A crawler's tool arm slides across its front on a 20 mm rod. This part guides the rod and joins it to the housing. Positions run outward from the crawler's middle; heights are from the rod's axis.

- Housing: flat wall 24 mm behind the axis. M6 threads at 41 and 73, 28 below; 4 mm dowels at 38 and 66, 13 below.
- Two plastic plain bushes, 22 mm outside, 15 mm long.
- Feed pinion: upright, 15.2 mm across, at 55, 16 mm ahead of the axis; 8 mm shaft. Its top bush screws in with M18 x 1, 5.5 mm deep.
- Anti-roll key: 10 mm round, from below, at 57; set by an M12 screw.
- Outer end: M30 x 1.5 for a lock collar, and a 20 degree seat for its 24.5 mm cone ring.
- Arm's moment about this part's middle: 54 N m in the upright plane along the rod.
- Reach: 100 mm at most. Wet grit. 200 a year.

So many features round one bore would waste a billet, so this is a sand casting in A356, machined where it mates. The mould parts through the rod's axis, and web, boss and foot have 1.5 degrees of draft.

The bushes sit near the ends of a sleeve 71 mm long, with their centres 48 mm apart. 54 N m then loads each with 1,130 N, or 3.8 MPa, which a plastic bush bears. The same moment twists the foot on the wall. The dowels, 28 mm apart, take 1.9 kN each, and the M6 screws hold the foot against the wall.

The foot runs down below the web as an apron, 7 mm thick under the screw heads, so a key reaches both screws from the front. Ahead of the rod a 25 mm boss holds the pinion in a 17 mm chamber, with an 8 mm bearing hole under it. The nose carries 9 mm of M30 thread outside and the cone seat inside.

The model, in FreeCAD:

```python
"""Rod bracket."""

import FreeCAD as App
import Part
from FreeCAD import Vector
from math import cos, radians, tan

BODY_L = 250
POCKET_DRAFT = 1.5
LEAD_IN = 0.5
DOWEL_SLIP = 4.02
FEED_PINION = dict(module=0.8, teeth=17)


def pitch_r(gear):
    return gear["module"] * gear["teeth"] / 2 / cos(radians(gear.get("helix", 0)))


ROD_D = 20
ROD_Y = 149
FEED_X = -55
RACK_LINE = ROD_D / 2 - FEED_PINION["module"]
FEED_Y = RACK_LINE + pitch_r(FEED_PINION)
GUIDE_X = -57
GUIDE_D = 10
GUIDE_BOSS = 20
BRACKET_D, BRACKET_X, NOSE_L, WEB_X, WEB_Z = 30, (-96, -25), 12, (-80, -33), (-18, 7)
BOSS_D = 25
BOSS_Z = 16
CHAMBER_D = 17
CHAMBER_FLOOR = -8
BUSH_L = 5.5
ROD_BUSH_D = 22
ROD_BUSH_XS = (-88, -40)
APRON_Z, APRON_T = -36, 7  # the foot runs on below the web, where its screws can be reached from the front
BRACKET_SCREWS = [(GUIDE_X + k * 16, -28) for k in (-1, 1)]
BRACKET_DOWELS = [(x, -13) for x in (-66, -38)]  # they carry the arm's moment
CONE_D = 24.5
CONE_L = 5.5
CONE_ANGLE = 20


def revolved(*outlines):
    """The half section, given as diameters and heights, revolved about Z."""
    points = [Vector(d / 2, 0, z) for outline in outlines for d, z in outline]
    points = [p for k, p in enumerate(points) if not p.isEqual(points[k - 1], 1e-7)]
    face = Part.Face(Part.makePolygon(points + [points[0]]))
    return face.revolve(Vector(0, 0, 0), Vector(0, 0, 1), 360)


def bore_at(plane, spots, d, depth, tap=None, thread=0, flat=False, edge=0):
    """Drilled holes that go down from a plane; a tapped length is drawn at its major diameter, and edge is a lead-in."""
    mouth = [(tap, 0), (tap, -thread), (d, -thread)] if tap else [(d + 2 * edge, 0), (d, -edge)]
    hole = revolved([(0, 0), *mouth, (d, -depth), (0, -depth - (0 if flat else 0.3 * d))])
    return [hole.transformed((plane * App.Placement(Vector(x, y, 0), App.Rotation())).toMatrix()) for x, y in spots]


def drafted_block(xs, ys, to):
    """A block from z = 0 to the given height, its four sides drafted inwards."""
    height = abs(to)
    inset = height * tan(radians(POCKET_DRAFT))
    near, far, turn = (-ys[1], -ys[0], 90) if to > 0 else (ys[0], ys[1], -90)
    block = Part.makeWedge(
        xs[0], 0, near, near + inset, xs[0] + inset,
        xs[1], height, far, far - inset, xs[1] - inset,
    )
    return block.rotated(Vector(0, 0, 0), Vector(1, 0, 0), turn)


def drafted_boss(x, y, r, to):
    """A round boss from z = 0 to the given height, drafted inwards."""
    height = abs(to)
    return Part.makeCone(r, r - height * tan(radians(POCKET_DRAFT)), height, Vector(x, y, 0), Vector(0, 0, 1 if to > 0 else -1))


NOSE_END, CONE_SMALL = BRACKET_X[0], CONE_D - 2 * CONE_L * tan(radians(CONE_ANGLE))
BRACKET_BACK, FOOT_STOCK = BODY_L / 2 - ROD_Y, 2.2
BRACKET_NOSE = [(BRACKET_D - 2, NOSE_END), (BRACKET_D, NOSE_END + 1), (BRACKET_D, NOSE_END + NOSE_L - 3), (BRACKET_D - 2.4, NOSE_END + NOSE_L - 3), (BRACKET_D - 2.4, NOSE_END + NOSE_L), (BRACKET_D, NOSE_END + NOSE_L)]
BRACKET_CONE = [(CONE_D, NOSE_END), (CONE_SMALL, NOSE_END + CONE_L), (CONE_SMALL, ROD_BUSH_XS[0])]
BRACKET_BORE = [*BRACKET_CONE, (ROD_BUSH_D, ROD_BUSH_XS[0]), (ROD_BUSH_D, BRACKET_X[1] - LEAD_IN), (ROD_BUSH_D + 2 * LEAD_IN, BRACKET_X[1])]
GUIDE_TAP, APRON_SPOT_D = (15.5, 12.7), 11  # drilled, tapped
ALONG_X = App.Placement(Vector(0, 0, 0), App.Rotation(Vector(0, 1, 0), 90)).toMatrix()


def bracket_casting(stock=0):
    """The bracket with so much stock on its ends, foot and boss; its mould parts through the rod's axis."""
    shoulder, low, high, end = NOSE_END + NOSE_L, WEB_Z[0], BOSS_Z + stock, BRACKET_X[1] + 2 * stock
    nose = [(BRACKET_D + 2 * stock, NOSE_END - 2 * stock), (BRACKET_D + 2 * stock, shoulder - stock), (BRACKET_D, shoulder)] if stock else BRACKET_NOSE
    casting = revolved([(0, nose[0][1]), *nose, (BRACKET_D, end), (0, end)]).transformed(ALONG_X)
    back, bottom = BRACKET_BACK - FOOT_STOCK, APRON_Z - stock
    pieces = [drafted_block(WEB_X, (back, 7), to) for to in (low, WEB_Z[1])]
    pieces += [drafted_boss(FEED_X, FEED_Y, BOSS_D / 2, to) for to in (low, high)]
    pieces += [
        drafted_block(WEB_X, (back, BRACKET_BACK + APRON_T + 2), bottom),
        drafted_boss(GUIDE_X, 0, GUIDE_BOSS / 2 + 1, bottom),
        drafted_block((GUIDE_X - GUIDE_BOSS / 4, GUIDE_X + GUIDE_BOSS / 4), (BRACKET_BACK, 0), bottom),
    ]
    for piece in pieces:
        casting = casting.fuse(piece).removeSplitter()
    return casting


bore = revolved([(0, NOSE_END), *BRACKET_BORE, (0, BRACKET_X[1])]).transformed(ALONG_X)
part = bracket_casting()
part = part.cut(Part.makeBox(100, 10, 100, Vector(-110, BRACKET_BACK - 10, -60)))

top, pinion = App.Placement(Vector(0, 0, BOSS_Z), App.Rotation()), [(FEED_X, FEED_Y)]
holes = [bore] + bore_at(top, pinion, CHAMBER_D, BOSS_Z - CHAMBER_FLOOR, 18, BUSH_L + 1, flat=True) + bore_at(top, pinion, 8, BOSS_Z - WEB_Z[0])
foot = App.Placement(Vector(0, BRACKET_BACK, 0), App.Rotation(Vector(1, 0, 0), 90))
foot_front = App.Placement(Vector(0, BRACKET_BACK + APRON_T, 0), App.Rotation(Vector(1, 0, 0), 90))
under = App.Placement(Vector(0, 0, APRON_Z), App.Rotation(Vector(1, 1, 0), 180))
holes += bore_at(foot, BRACKET_SCREWS, 6.6, APRON_T) + bore_at(foot_front, BRACKET_SCREWS, APRON_SPOT_D, 3, flat=True)
holes += bore_at(foot, BRACKET_DOWELS, DOWEL_SLIP, 9)
holes += bore_at(under, [(0, GUIDE_X)], 10.2, GUIDE_TAP[0], 12, GUIDE_TAP[1]) + bore_at(under, [(0, GUIDE_X)], GUIDE_D, -APRON_Z, flat=True)
for hole in holes:
    part = part.cut(hole)

result = part.removeSplitter()
Part.show(result)
```
